Between the bridge slider and the upright lift column of a dispensing robot goes one joining piece, 50 a year, that sets the column square. From its middle, the slider offers two 9 mm wide pads, 116 mm long, 54.5 mm above and below, with M5 threads 53.5 mm either side and 4 mm dowels at lower left and upper right, 30 mm out; the column is 98 mm wide, with M5 threads in its 8 mm back wall at 16 mm either side and 37 mm up and down, and 4 mm dowels 50 mm above and below, all dowels standing 5 mm proud. A cover strip passes 6 mm behind the pads' plane, and a jammed head can push up with 1,070 N, 105 mm ahead of the column's back.

The column's front is taken up by its rails, so its screws have to come from behind, before the pair goes on the slider. I mill a flat plate in 6061-T6, 124 x 126 x 10 mm, with those four M5 heads sunk 5.5 mm. Nothing then stands out toward the cover strip.

The slider's screws go in from the front, just outside the column: an 8.5 mm head at 53.5 mm clears its side by 0.25 mm.

A jam gives 1,070 x 0.105 = 112 N m. Over the 74 mm between the column's screw rows that is about 1,520 N, or 760 N a screw, which M5 carries easily.

The dowels of each pair stand 124 and 100 mm apart, too far for two close round holes. One hole of each pair is reamed, and the other is a slot 0.8 mm longer than the pin, pointing at the first. It stops rotation and forgives the distance. Hole and slot are cut in the same set-up.

The part in OpenSCAD (millimetres):

```openscad
// Carriage plate.

$fn = 96;
eps = 0.01;

// The four points at +-a, +-b from the centre.
function grid(a, b) = [for (i = [-1, 1], j = [-1, 1]) [i * a, j * b]];

CLEARANCE = 5.5;    // M5
COUNTERBORE = 9;
SEAT = 5.5;         // depth at which a cap screw's head bears
LEAD_IN = 0.4;      // chamfer at the mouth of a seat
PIN_D = 4;          // the axes' dowels, and how far they go into each piece
PIN_GRIP = 5;
PIN_SLIP = 0.03;    // what a hole is reamed over for an m6 dowel to slip in
PIN_RUN = 0.8;
BRIDGE_WING = [50, 59];
WING_MIDDLE = (BRIDGE_WING[0] + BRIDGE_WING[1]) / 2;

CARRIAGE = [124, 126, 10];
CORNER_R = 3;
CARRIAGE_SCREWS = grid(53.5, WING_MIDDLE);
COLUMN_SCREWS = grid(16, 37);
CARRIAGE_PINS = [for (s = [-1, 1]) [s * 30, s * WING_MIDDLE]];
COLUMN_PINS = [for (s = [-1, 1]) [0, s * 50]];
PIN_SLOT_DEPTH = PIN_GRIP + 1;

// A rectangle with rounded corners.
module plate(u, v, radius) {
    offset(r = radius)
        square([u - 2 * radius, v - 2 * radius], center = true);
}

// Round holes, up from the bottom face.
module hole(points, d, depth) {
    for (p = points)
        translate([p[0], p[1], -eps])
            cylinder(d = d, h = depth + eps);
}

// Dowel hole with its lead-in at z = 0: the pin slips into it.
module pinned(point, depth) {
    r = (PIN_D + PIN_SLIP) / 2;
    translate([point[0], point[1], -eps]) {
        cylinder(r = r, h = depth + 2 * eps);
        cylinder(r1 = r + LEAD_IN + eps, r2 = r - LEAD_IN, h = 2 * LEAD_IN + eps);
    }
}

// For the second of two dowels far apart: it points at the first, so it stops the turn and leaves their distance free.
module pin_slot(pins) {
    run = pins[1] - pins[0];
    width = PIN_D + PIN_SLIP;
    travel = PIN_D + PIN_RUN - width;
    translate(pins[1])
        rotate(atan2(run[1], run[0]))
            hull()
                for (s = [-1, 1])
                    translate([s * travel / 2, 0])
                        circle(d = width);
}

// Room for cap screws whose heads bear at the depth of seat.
module counterbored(points, seat, depth) {
    hole(points, CLEARANCE, depth);
    hole(points, COUNTERBORE, seat);
}

module carriage_plate() {
    t = CARRIAGE[2];
    difference() {
        linear_extrude(t)
            plate(CARRIAGE[0], CARRIAGE[1], CORNER_R);

        hole(CARRIAGE_SCREWS, CLEARANCE, t + eps);
        counterbored(COLUMN_SCREWS, SEAT, t + eps);

        // The carriage's dowel enters from below, the column's from above.
        pinned(CARRIAGE_PINS[0], t);
        translate([0, 0, t])
            mirror([0, 0, 1])
                pinned(COLUMN_PINS[0], t);

        translate([0, 0, -eps])
            linear_extrude(PIN_SLOT_DEPTH + eps)
                pin_slot(CARRIAGE_PINS);
        translate([0, 0, t - PIN_SLOT_DEPTH])
            linear_extrude(PIN_SLOT_DEPTH + eps)
                pin_slot(COLUMN_PINS);
    }
}

carriage_plate();
```
